Twelve of these a year close the outer end of a dry fin drive on an underwater vehicle and carry the fin's 17 mm shaft, at 1.0 MPa of seawater. From the housing's end face, 70 square with a 54 bore and four M4 threads on a 62 circle, a 25 x 37 x 7 bearing starts 10 inside and a 17 x 35 x 10 bearing 30 outside; two 17 x 30 x 6 shaft seals with a 2 mm spacer between them follow at 42, and the fin's hub turns at 57, with an 8 mm stop pin on radius 21.5 that reaches back to 52, stands midway between two of the M4 threads when the fin is level, and must stop 35 degrees either side of that. The fin pushes sideways with 280 N at 199, its stop may take 24 N m, and a retainer and sensor fix to the inner end with three M3 screws on a 43 circle.

Both bearings must line up, so one piece holds them. I turn it from 6061-T6 bar and bore both seats from the inner end in one chucking: the 35 seat lies beyond the 37 seat, and its bearing passes through. A lip of 27 bore separates bearing and seals.

The bearings' centres are 41.5 apart, so the outer one carries 280 x (199 + 6.5) / 41.5 = 1.4 kN. The boss round it is 50 across, which leaves a 7.5 mm wall.

A spigot 10 long centres the carrier in the housing and holds an O-ring of 2.5 cord. The flange is 8 thick and 69 across.

The stop is a milled notch in the boss's end, 5 deep, from radius 17 out to the rim. The pin enters it by 4. At 24 N m it presses with 24 / 0.0215 = 1.1 kN. The round pin meets the notch's wall only along a line 4 long, so the aluminium, which yields at 276 MPa, dents there until it carries the load at about three times that: on a strip 1116 / (4 x 828) = 0.34 mm wide. Under a pin of radius 4 that dent is 0.34 x 0.34 / (8 x 4) = 0.004 mm deep, and the stop keeps its angle. Hard anodising protects the seats and the notch from the sea and from wear, but may crack along that line.

CAD program (build123d, mm):

```python
"""Bearing carrier. z runs outward along the shaft, and the housing's end face lies at z = 142; with the fin level, the stop pin stands toward +y."""

import math
from build123d import *

FIN_STOP = 35
STOP_PIN_D = 8
CASE_W = 70
CASE_BORE = 54
CASE_END = 142
COVER_PCD = 62
COVER_T = 8
SPIGOT_L = 10
FIN_BEARING, FIN_BEARING_Y = (17, 35, 10, 22.8), 172  # 6003: bore, outside, width, inner ring
SOCKET_BEARING = (25, 37, 7, 28.8)
SOCKET_BEARING_Y = 132
FIN_SEAL = (17, 30, 6)
FIN_SEAL_Y = 184
BOSS_D = 50
BOSS_END = 198
RETAINER_PCD = 43
STOP_NOTCH_R = 17
STOP_NOTCH_DEPTH = 5
SMALL_GROOVE_W = 3.4
SMALL_GROOVE_DEPTH = 2
PITCH = {3: 0.5, 4: 0.7, 5: 0.8, 6: 1, 8: 1.25, 10: 1.5, 12: 1.75}
CLEARANCE = {3: 3.4, 4: 4.5, 5: 5.5, 6: 6.6, 8: 9}  # ISO 273 medium
FIT = 0.06
LEAD_IN = 0.5


def sin(degrees):
    return math.sin(math.radians(degrees))


def cos(degrees):
    return math.cos(math.radians(degrees))


def tan(degrees):
    return math.tan(math.radians(degrees))


def facing(at, normal):
    """A place on a face: its z is the face's outward normal."""
    return Plane(at, z_dir=normal).location


def bolt_circle(pcd, count, z, start=45, up=1):
    return [facing((pcd / 2 * cos(a), pcd / 2 * sin(a), z), (0, 0, up)) for a in (start + 360 * k / count for k in range(count))]


def outline(points, radii=None):
    """A face through corner points; radii rounds the corners that it names by index."""
    with BuildSketch() as sketch:
        Polygon(*(points if sum(a[0] * b[1] - a[1] * b[0] for a, b in zip(points, points[1:] + points[:1])) > 0 else points[::-1]), align=None)
        for index, radius in (radii or {}).items():
            fillet(sketch.vertices().sort_by_distance((*points[index], 0))[0], radius)
    return sketch.sketch


def lathe_section(profile, radii=None):
    """Half the section of a round piece, from (diameter, z) corners."""
    return Plane.XZ * outline([(d / 2, z) for d, z in profile], radii)


def drill_depth(size, depth):
    return depth + 3 * PITCH[size]


class Tapped(BasePartObject):
    """A blind metric thread, with its core hole three pitches deeper."""

    def __init__(self, size, depth):
        core, deep = size - PITCH[size], drill_depth(size, depth)
        section = lathe_section([(0, 0), (size, 0), (size, -depth), (core, -depth), (core, -deep), (0, -deep - core / 2 / tan(59))])
        super().__init__(Solid.revolve(section.face(), 360, Axis.Z), mode=Mode.SUBTRACT)


def ring_groove(d, at, width, depth):
    """The corners of an O-ring groove in a spigot of diameter d, in rising z."""
    return [(d, at - width / 2), (d - 2 * depth, at - width / 2), (d - 2 * depth, at + width / 2), (d, at + width / 2)]


COVER_D, CASE_SPIGOT_D = CASE_W - 1, CASE_BORE - FIT
FRONT_RING_Y = CASE_END - SPIGOT_L / 2
CARRIER_Y, CARRIER_FLANGE_END, CARRIER_LIP_D, END_PLAY = CASE_END - SPIGOT_L, CASE_END + COVER_T, 27, 0.2
CARRIER_STEP, CARRIER_SEAT_END = SOCKET_BEARING_Y + SOCKET_BEARING[2] + 1, FIN_BEARING_Y + FIN_BEARING[2] + END_PLAY
CARRIER_SEATS = [(SOCKET_BEARING[1] + 1, CARRIER_Y), (SOCKET_BEARING[1], CARRIER_Y + LEAD_IN), (SOCKET_BEARING[1], CARRIER_STEP), (FIN_BEARING[1], CARRIER_STEP + 2),
                 (FIN_BEARING[1], CARRIER_SEAT_END), (CARRIER_LIP_D, CARRIER_SEAT_END)]
CARRIER_SCREWS = bolt_circle(COVER_PCD, 4, CARRIER_FLANGE_END)
RETAINER_HOLES = bolt_circle(RETAINER_PCD, 3, CARRIER_Y, 0, -1)
STOP_NOTCH_W = STOP_PIN_D + 1


def stop_notch():
    """The way of the hub's stop pin, open to the rim of the boss."""
    middle = STOP_NOTCH_R + STOP_NOTCH_W / 2
    half = FIN_STOP - math.degrees((STOP_NOTCH_W - STOP_PIN_D) / 2 / middle)
    with BuildSketch() as notch:
        SlotArc(Edge.make_circle(middle, start_angle=90 - half, end_angle=90 + half), STOP_NOTCH_W)
        for end in (90 - half, 90 + half):
            with Locations(Rot(0, 0, end) * Pos(middle + 5, 0)):
                Rectangle(10, STOP_NOTCH_W)
        Polygon((middle * cos(90 - half), middle * sin(90 - half)), (2 * middle * cos(90 - half), 2 * middle * sin(90 - half)),
                (-2 * middle * cos(90 - half), 2 * middle * sin(90 - half)), (-middle * cos(90 - half), middle * sin(90 - half)), (0, middle), align=None)
    return notch.sketch


seal_d = FIN_SEAL[1]
with BuildPart() as carrier:
    revolve(lathe_section([(CASE_SPIGOT_D - 1, CARRIER_Y), (CASE_SPIGOT_D, CARRIER_Y + 1),
                           *ring_groove(CASE_SPIGOT_D, FRONT_RING_Y, SMALL_GROOVE_W, SMALL_GROOVE_DEPTH - FIT / 2),
                           (CASE_SPIGOT_D, CASE_END), (COVER_D, CASE_END), (COVER_D, CARRIER_FLANGE_END), (BOSS_D, CARRIER_FLANGE_END), (BOSS_D, BOSS_END),
                           (seal_d + 1, BOSS_END), (seal_d, BOSS_END - 1), (seal_d, FIN_SEAL_Y), (CARRIER_LIP_D, FIN_SEAL_Y), *CARRIER_SEATS[::-1]]), Axis.Z)
    extrude(Plane.XY.offset(BOSS_END - STOP_NOTCH_DEPTH) * stop_notch(), STOP_NOTCH_DEPTH, mode=Mode.SUBTRACT)
    with Locations(*CARRIER_SCREWS):
        Hole(CLEARANCE[4] / 2, COVER_T)
    with Locations(*RETAINER_HOLES):
        Tapped(3, 9)

result = carrier.part
```
